A receiver board sits above the motor in a toy car, and this piece carries it. Children fit it, plug two leads into the board and rarely touch it again. 20,000 a year, indoor use.

All sizes are from the board's centre, x left and y rear. The board is 24.6 × 32 × 1.6 mm (x by y), with four 2.2 mm holes on 19.4 × 26.6 mm; M2 × 6 screws and nuts 1.6 mm high are planned. Two 2 mm thick uprights carry you at x ±14.85. Each has two tabs, 3 mm wide and 1.8 mm high, centred at y ±3.8, and accepts a 2 mm screw from above at y 0, with a Ø5 head.

A body wall limits you at x -18.15, and another at x 27.8. Leads have to pass round your rear edge, so don't go beyond y ±20. The load is the 4 g board and the push of a plug.

The load is tiny; what matters is that the board lies flat and the uprights are tied together. A 2 mm plywood plate does both, and the laser cuts all its holes in place.

It measures 37.1 × 34 mm, which leaves 1 mm beyond the board at front and rear. On the right it stops 0.2 mm from the body wall and keeps 2 mm of wood outside the slots there. On the left it runs to x 19.15.

Each upright's tabs enter two slots of 2.1 × 3.1 mm. The tabs are 1.8 mm high in a 2 mm plate, so the screw heads pull down on wood and not on tab ends.

The board's four 2.2 mm holes are repeated in the plate. Board, plate and nut add up to 5.2 mm, so a 6 mm screw passes right through the nut. A thread in one 2 mm sheet would hold too little, hence the nuts. The corners have a 2 mm radius.

The part in build123d (millimetres):

```python
"""Shelf. x = 0 is the car's middle, so the board's centre lies at x = -4.85, y = 0; z = 0 is the underside."""

from build123d import *

PLY = 2  # every plate is 2 mm basswood plywood
SLOT = PLY + 0.1  # each slot takes one sheet; PLY is set to the thickness measured on the batch
END_PLAY = 0.1  # along a tab or a bay
SCREW_CLEAR = 2.2
TAB_W = 3
TAB_OFFSET = 3.8  # a tab on each side of the screw
MOTOR_X = 8.9  # its front face
LEFT_UPRIGHT_X = MOTOR_X + END_PLAY + PLY / 2
UPRIGHT_PITCH = 29.7
RIGHT_UPRIGHT_X = LEFT_UPRIGHT_X - UPRIGHT_PITCH
UPRIGHTS_X = (LEFT_UPRIGHT_X, RIGHT_UPRIGHT_X)
SHELF_LEFT, SHELF_RIGHT, SHELF_LENGTH, SHELF_CORNER = 14.3, -22.8, 34, 2
BOARD_X = (LEFT_UPRIGHT_X + RIGHT_UPRIGHT_X) / 2
BOARD_HOLES = (19.4, 26.6)


def tab_slots(offset=TAB_OFFSET, screw=True):
    """Two slots along y, with the screw's hole between them."""
    with BuildSketch() as slots:
        with GridLocations(0, 2 * offset, 1, 2):
            Rectangle(SLOT, TAB_W + END_PLAY)
        if screw:
            Circle(SCREW_CLEAR / 2)
    return slots.sketch


with BuildPart() as shelf:
    with BuildSketch():
        with Locations(((SHELF_LEFT + SHELF_RIGHT) / 2, 0)):
            RectangleRounded(SHELF_LEFT - SHELF_RIGHT, SHELF_LENGTH, SHELF_CORNER)
        with Locations(*[(x, 0) for x in UPRIGHTS_X]):
            add(tab_slots(), mode=Mode.SUBTRACT)
        with Locations((BOARD_X, 0)), GridLocations(*BOARD_HOLES, 2, 2):
            Circle(SCREW_CLEAR / 2, mode=Mode.SUBTRACT)
    extrude(amount=PLY)

result = shelf.part
```
